This insulating body holds a push-in clamp for one neutral wire, 1 to 4 mm², at the lower front corner of a breaker. Its pocket is 5.5 mm deep (x 21.5 to 27) and, in u forward and z up, bounded by (24, 0), (24, 10), (31, 17), (40, 8) and (44, 8), open below and in front. An ultrasonic weld holds the block in it. The wire enters at (39.5, 3.5), rising backward at 45 degrees. Measured along the wire from there and across it (positive backward and down), a copper contact 13 by 4.1 by 0.8 mm lies from 1.3 to 14.3 along, at −2.3 to −1.5 across. A V-shaped spring leaf, 4.1 mm wide, has its loop (2.2 mm inside radius) centred at (6.8, 6.3), its back leg ending at (13, 6.7) and its tip on the contact. A screwdriver blade frees the wire and must not overbend the leaf. 60,000 a year.

Contact and leaf have to drop in from one side and stay put, so the block is a shallow tray, open toward the pocket's floor, which then closes it. I mould it in flame-retardant PA6-GF30, with all hollows drawn one way and no slides.

The outline follows the pocket with 0.05 mm of gap. The free corner is cut off at 45 degrees, so the wire meets a face square to its path. The tray is 4.3 mm deep for the 4.1 mm wide metal parts and leaves a 1.2 mm outer wall.

Only the weld holds the block against a pull on the wire, since the pocket is open that way. A flat rim would weld poorly, with nothing to start the melt, so four pointed ridges, 0.4 mm high and 0.5 mm wide, run along the rim everywhere but at the wire's face. They melt as the block is pressed home.

A post of 1.9 mm radius stands inside the leaf's loop and holds it, and the tray's wall backs the rear leg. The wire's opening is 2.9 by 3.7 mm; a solid 4 mm² wire is 2.3 mm across. Beside it a 1 mm slot leads the blade onto the leaf's sloping leg, and a 1.4 mm rib behind that leg stops it before it is bent too far.

The part in CadQuery (millimetres):

```python
"""Neutral block."""

from math import cos, radians, sin, tan
import cadquery as cq

PITCH = 27
RIB = 1.4
DRAFT = 0.6
SHOULDER = 44
NEUTRAL_X, NEUTRAL_MOUTH, NEUTRAL_ANGLE = 21.5, (39.5, 3.5), 135
NEUTRAL_FOOT = [(24, 0), (36, 0), (SHOULDER, 8), (24, 8)]
NEUTRAL_ROOF = [(24, 0), (36, 0), (42, 6), (31, 17), (24, 10)]
LEAF_KNEE, LEAF_BACK, LEAF_LEG = (-0.8, 11.2), (14.5, -18), (16.95, -48)  # along and across the conductor; length and angle
LEAF_T, LEAF_R, LEAF_STOP = 0.3, 2.2, [(12, 2.7), (15, 2.7)]
RIDGE_W, RIDGE_H = 0.5, 0.4
RIDGES = [((25, 0.6), (35.5, 0.6)), ((24.6, 1.2), (24.6, 9.3)), ((25.2, 10.4), (30.4, 15.6)), ((31.5, 15.7), (41.2, 6))]  # (u, z)


def turned(point, angle, about=(0, 0)):
    c, s = cos(radians(angle)), sin(radians(angle))
    return (about[0] + point[0] * c - point[1] * s, about[1] + point[0] * s + point[1] * c)


def corner_insert(outline):
    """A convex part of the insert; it narrows from NEUTRAL_X to PITCH."""
    side = cq.Plane(origin=(NEUTRAL_X, 0, 0), xDir=(0, -1, 0), normal=(-1, 0, 0))  # (u, z), drawn along x
    return (
        cq.Workplane(side)
        .polyline(outline)
        .close()
        .offset2D(-0.05, "intersection")
        .extrude(NEUTRAL_X - PITCH, taper=DRAFT)
    )


def ridge(start, end):
    """A pointed ridge on the tray's rim; it starts the melt of the ultrasonic weld."""
    run = cq.Vector(0, start[0] - end[0], end[1] - start[1])
    section = cq.Plane(origin=(NEUTRAL_X, -start[0], start[1]), xDir=(-1, 0, 0), normal=run)
    return (
        cq.Workplane(section)
        .polyline([(0, -RIDGE_W / 2), (RIDGE_H, 0), (0, RIDGE_W / 2)])
        .close()
        .extrude(run.Length)
    )


def slanted(x):
    """A workplane at x, along and across the conductor."""
    angle = radians(NEUTRAL_ANGLE)
    origin = (x, -NEUTRAL_MOUTH[0], NEUTRAL_MOUTH[1])
    return cq.Workplane(cq.Plane(origin=origin, xDir=(0, -cos(angle), sin(angle)), normal=(-1, 0, 0)))


def pocket(floor, *corners):
    """A convex pocket with these corners at its floor; it widens towards NEUTRAL_X."""
    depth = floor - NEUTRAL_X
    return (
        slanted(NEUTRAL_X)
        .polyline(corners)
        .close()
        .offset2D(depth * tan(radians(DRAFT)), "intersection")
        .extrude(-depth, taper=DRAFT)
    )


back = [turned((reach, LEAF_T / 2 - 0.02), LEAF_BACK[1], LEAF_KNEE) for reach in (15, 7.7)]
half = (LEAF_BACK[1] - LEAF_LEG[1]) / 2
loop = turned(((LEAF_R + LEAF_T / 2) / sin(radians(half)), 0), LEAF_BACK[1] - half, LEAF_KNEE)

# clamp room
floor = PITCH - 1.2
room = pocket(floor, (4.2, -2.3), (14.4, -2.3), *back, (5.7, 8.9), (4.2, 7.4))
room = room.union(pocket(floor, (1.2, -2.3), (5, -2.3), (5, 1.3), (1.2, 1.3)))
room = room.cut(slanted(floor).center(*loop).circle(LEAF_R - 0.3).extrude(floor - NEUTRAL_X, taper=DRAFT))

# stops the leaf before the release blade overbends it
(stop_start, stop_y), (stop_end, _) = LEAF_STOP
stop = (
    slanted(floor)
    .center((stop_start + stop_end) / 2, stop_y)
    .slot2D(stop_end - stop_start + RIB, RIB)
    .extrude(floor - NEUTRAL_X, taper=DRAFT)
)
room = room.cut(stop)

# conductor, to 4 mm2
conductor = pocket(PITCH - 1.8, (-1, -1.5), (5, -1.5), (5, 1.4), (-1, 1.4))
# the release blade meets the leaf's leg between its loop and its middle
release = pocket(PITCH - 1.8, (-1, 2.3), (5, 2.3), (5, 3.3), (-1, 3.3))

block = corner_insert(NEUTRAL_FOOT).union(corner_insert(NEUTRAL_ROOF))
for start, end in RIDGES:
    block = block.union(ridge(start, end))
result = block.cut(room).cut(conductor).cut(release)
```
